- A dispensing robot's table is carried by a plate that slides along under a fixed cover and reaches out sideways from it. This part narrows the open slit on one side, so that a 12 mm test finger cannot reach the belt.
- Datum: top of the deck, on the centreline; lengths from the middle of the travel.
- Cover: outer face 68 mm out, lower edge 17.5 mm up. Its end walls go down to 0.3 mm above the deck, their inner faces 230.5 mm either side of the middle.
- Sliding plate: underside 8 mm up, sweeping 210 mm either way.
- Seats: two, 0.3 mm above the deck, 50 to 60 mm out, 140 mm either side of the middle.
- Deck: its edge is 61 mm out. It is drawn away forward under the guard.
- Guide bed and end blocks: up to 46 mm out.
- Glue drips and cleaning rags. 600 a year, two a machine.

The slit is 17.5 mm high and the sliding plate needs the upper part of it, so the guard can only close it from below.

An angle of 1.5 mm steel does this. Its upright leaf stands right under the cover's skirt and ends 7 mm above the deck. That is 1 mm below the sliding plate and leaves a 10.5 mm slit, too low for the test finger.

The flat leaf is 19 mm wide. It reaches in over both seats, 3 mm clear of the guide bed, and out over the deck's edge. Pressed by hand, it comes to rest on the deck after 0.3 mm. At 460 mm long it covers the plate's whole sweep with 20 mm over at each end, and stops 0.5 mm short of the cover's end walls.

It is cut by laser, bent once and powder coated. At this length its edges are brushed rather than tumbled. Two M4 button screws hold it.

The model, in CadQuery:

```python
"""Deck guard; z = 0 is its underside, 0.3 mm above the deck."""

import cadquery as cq

SHEET = 1.5  # covers and panels; the inside bend radius is one thickness

Y_MIDDLE = 27
Y_COVER_W = 136
GUARD_W, GUARD_L, GUARD_H = 19, 460, 6.7
SUPPORTS_Y = (-113, 167)
CRADLE_W = 100
CLEARANCE = {3: 3.4, 4: 4.5, 5: 5.5, 6: 6.6}

x = Y_COVER_W / 2
guard = (
    cq.Workplane("XZ")
    .moveTo(x - GUARD_W, 0)
    .lineTo(x - 2 * SHEET, 0)
    .radiusArc((x, 2 * SHEET), -2 * SHEET)
    .lineTo(x, GUARD_H)
    .lineTo(x - SHEET, GUARD_H)
    .lineTo(x - SHEET, 2 * SHEET)
    .radiusArc((x - 2 * SHEET, SHEET), SHEET)
    .lineTo(x - GUARD_W, SHEET)
    .close()
    .extrude(GUARD_L / 2, both=True)
)

# Clearance holes
guard = (
    guard.copyWorkplane(cq.Workplane("XY", origin=(0, 0, SHEET)))
    .pushPoints([(CRADLE_W / 2 + 5, y - Y_MIDDLE) for y in SUPPORTS_Y])
    .hole(CLEARANCE[4])
)

result = guard
```
